A 100 W servo motor stands shaft down on a sliding plate above a robot's forearm, and this part carries the plate. Datum: motor axis, deck z = 0, x away from the driven pulley.
- Plate underside at z = 63.5, 6 thick. Its M4 screws stand at (26.5, 25.5), (26.5, −14) and (−13, 25.5); it slides 2 either way along x.
- An M3 screw along x, at y = 6, z = 66.5, must pull the plate back to tension the belt. The plate has a notch there, 13 wide, from x = 24.5.
- M4 screws from below at (26.5, 25.5), (26.5, −6) and (−13, 25.5).
- A pinion 32 across turns under the plate; its belt leaves toward −x and transmits 46 N at peak.
- Motor heat must reach the deck.
- A connector begins at x = 36. 1,000 a year.

An angle section suits this job: it wraps the pinion on two sides and leaves the belt's side open. I saw it from 6061-T6 angle bar, 50 x 50 x 10 mm, then mill and tap both ends.

The inner faces lie 21.5 and 20.5 mm from the axis, which clears the 16 mm pinion radius by at least 3.5, even with the plate drawn 2 mm back. The outer face at x = 31.5 stays short of the connector.

The belt's 46 N and its preload are small loads, so heat decides the section. With 900 mm² over 63.5 mm, aluminium passes about 2.4 W per kelvin. The post stays bare, so that no coating lies in the heat's way.

The 10 mm legs take M4 threads 12 mm deep at both ends. A lug, 10 wide and 4.5 thick, is left standing 7 mm above the top and enters the plate's notch. The tension screw bears on it, and 2.5 mm stay free for the plate to come back.

CAD program (OpenSCAD, mm):

```openscad
// Lift post.

$fn = 96;
eps = 0.01;

PITCH = 0.7;  // M4
CLEAR = 3.4;  // M3
DRILL_POINT = 140;

ROLL_MOTOR_REACH = 25;
BALL_NUT_TOP = 16;
CARRIER_H = 29;
LIFT_SKIRT = 0.5;
LIFT_TEETH_Z = CARRIER_H + BALL_NUT_TOP - LIFT_SKIRT;
POST_CORNER = [31.5, 30.5];
POST_LEG = 50;
POST_WALL = 10;
POST_THREAD = 12;
POST_HOLES = [[26.5, 25.5], [26.5, -14], [-13, 25.5]];
POST_FEET = [[26.5, 25.5], [26.5, -6], [-13, 25.5]];
MOUNT_T = 6;
LUG_Y = 6;
LUG_W = 10;
LUG_T = 4.5;
LUG_H = 7;
LIFT_POST = LIFT_TEETH_Z + ROLL_MOTOR_REACH - MOUNT_T;

function drilled_depth(depth) = depth + 3 * PITCH;

// A blind tapped hole below z = 0, with its tap drill's run-out and point.
module tapped(d, depth) {
    core = (d - PITCH) / 2;
    end = drilled_depth(depth);
    rotate_extrude()
        polygon([
            [0, eps], [d / 2, eps], [d / 2, -depth], [core, -depth],
            [core, -end], [0, -end - core / tan(DRILL_POINT / 2)]
        ]);
}

// A through hole below z = 0.
module bored(d, depth) {
    translate([0, 0, -depth - eps])
        cylinder(d = d, h = depth + 2 * eps);
}

module post_section() {
    difference() {
        translate(POST_CORNER - [POST_LEG, POST_LEG])
            square(POST_LEG);
        translate(POST_CORNER - [POST_LEG + POST_WALL, POST_LEG + POST_WALL])
            square(POST_LEG);
    }
}

module lug() {
    translate([POST_CORNER[0] - LUG_T, LUG_Y - LUG_W / 2, -eps])
        cube([LUG_T, LUG_W, LUG_H + eps]);
}

module post(length) {
    difference() {
        union() {
            linear_extrude(length) post_section();
            translate([0, 0, length]) lug();
        }
        translate([POST_CORNER[0], LUG_Y, length + MOUNT_T / 2])
            rotate([0, 90, 0])
                bored(CLEAR, LUG_T);
        for (p = POST_HOLES)
            translate([p[0], p[1], length])
                tapped(4, POST_THREAD);
        for (p = POST_FEET)
            translate([p[0], p[1], 0])
                rotate([180, 0, 0])
                    tapped(4, POST_THREAD);
    }
}

post(LIFT_POST);
```
